A small plastic gear in a burner actuator needs a fixed axle to run on at 100 rpm, greased for life. The gear has a 2.5 mm bore and lies between z=104 and 115. The axle is held at one end in a reamed 3 mm hole in the aluminium housing, which opens at z=134.3 and is 9.5 deep, and steadied at the other in a 2.5 mm hole through a steel plate at z=101 to 104. The motor lies flat under that plate. A neighbouring wheel's teeth come within 3.2 mm of the axis up to z=121.5. The gear must not climb along the axle by more than about 0.5 mm. Its two meshes push with up to 50 N together, near z=112. 20,000 a year.

The gear's bore sets the journal at 2.46 mm, which leaves 0.04 mm to run in. As a beam propped at plate and housing, the axle sees 50 x 8 x 22.3 / 30.3 = 294 Nmm, or 200 MPa in that thin part. Case-hardened 16MnCr5 bears this easily and gives a hard surface to run on.

Above the gear the axle grows to 4 mm. That stiffens the long free stretch up to the housing, stays 1.2 mm clear of the neighbour's teeth, and makes a shoulder at z=115.3, which limits the gear's end play to 0.3 mm without a clip.

The 3.03 mm stub is pressed 9 mm deep, and the 4 mm shoulder stops it at the boss. The foot ends at z=101.2, inside the plate, so it can't touch the motor. Cut from wire of about 4 mm, with both ends extruded down, the blank wastes almost nothing. Journal and stub are then ground.

The model, in OpenSCAD:

```openscad
// Fast axle.

$fn = 96;

PINION_Z = [[104.5, 110], [108.5, 115], [115, 127], [127, 134], [116, 128]];
DECK = 104;
DECK_T = 3;
BOSS_Z = 134.3;
FAST_AXLE_D = 2.5;
FAST_STUB = 3;
STUB_LENGTH = 9;
PRESS = 0.03;
PLAY = 0.04;
DECK_UNDER = DECK - DECK_T;

// Half section of a pin from its steps [diameter, from, to], bottom up, with a lead at both ends.
function pin_profile(steps, lead = 0.3) =
    let (
        points = [for (s = steps) for (z = [s[1], s[2]]) [s[0] / 2, z]],
        last = len(points) - 1,
        r0 = points[0][0], z0 = points[0][1],
        r1 = points[last][0], z1 = points[last][1]
    )
    concat(
        [[0, z0], [r0 - lead, z0], [r0, z0 + lead]],
        [for (i = [1 : last - 1]) points[i]],
        [[r1, z1 - lead], [r1 - lead, z1], [0, z1]]
    );

FAST_AXLE = [
    [FAST_AXLE_D - PLAY, DECK_UNDER + 0.2, PINION_Z[1][1] + 0.3],
    [4, PINION_Z[1][1] + 0.3, BOSS_Z],
    [FAST_STUB + PRESS, BOSS_Z, BOSS_Z + STUB_LENGTH]
];

rotate_extrude()
    polygon(pin_profile(FAST_AXLE));
```
